Inside each end of a 15 kV vacuum switch, which must withstand 95 kV impulses, this screen relieves the electric field where metal meets the alumina tube and, at the fixed end, hides a getter strip from the arc. From the end plate's shoulder as datum, a boss of 88.3 mm diameter rises at least 1.8 mm to centre it, the surrounding seal is 101.9 mm inside, and the tube, 98 mm in bore, begins 7.9 mm up. At the driven end a moving hood of 54 mm diameter passes through the middle, a floating shield begins 31.6 mm up and needs 11 mm of clearance, and the strip, 24 × 6 mm, lies on the boss with its centre 38 mm off the axis; 10,000 screens are needed yearly.

The screen has to reach past the start of the ceramic and show only round edges to the field. Stainless 304L sheet, 0.8 mm thick, withstands brazing and can be drawn in quantity.

A 90 mm sleeve stands 19 mm high, so it reaches 11.1 mm into the ceramic and leaves 12.6 mm to the floating shield. Its 88.4 mm bore slips over the boss, centred within 0.3 mm, and a flat foot of 100 mm diameter gives the braze its area inside the seal.

At the top the sheet turns inward and back down, then inward again to a 70 mm opening. The cut edge therefore lies 5.5 mm below the round top, out of the strong field. The opening leaves 8 mm round the hood, and its lip covers the getter strip. The bends have a 2.5 mm radius on the sheet's middle line, about three thicknesses, which suits drawing.

The part in build123d (millimetres):

```python
"""End shield."""

from build123d import *

SHIELD_T = 0.8
END_SHIELD_D, END_SHIELD_H, END_SHIELD_BORE, END_SHIELD_FOOT_D = 90, 19, 70, 100
CURL, END_SHIELD_BEND = 5.5, 2.5


def end_shield_line():
    wall, low, high = (END_SHIELD_D - SHIELD_T) / 2, SHIELD_T / 2, END_SHIELD_H - SHIELD_T / 2
    lip, sunk = wall - CURL, high - CURL  # the cut edge lies behind the curl
    return [(END_SHIELD_BORE / 2, sunk), (lip, sunk), (lip, high), (wall, high),
            (wall, low), (END_SHIELD_FOOT_D / 2, low)]


middle_line = end_shield_line()
thickness = SHIELD_T
bend = END_SHIELD_BEND

with BuildPart() as ring:
    with BuildSketch(Plane.XZ):
        with BuildLine():
            FilletPolyline(middle_line, radius=bend)
        trace(line_width=thickness)
    revolve(axis=Axis.Z)

result = ring.part
```
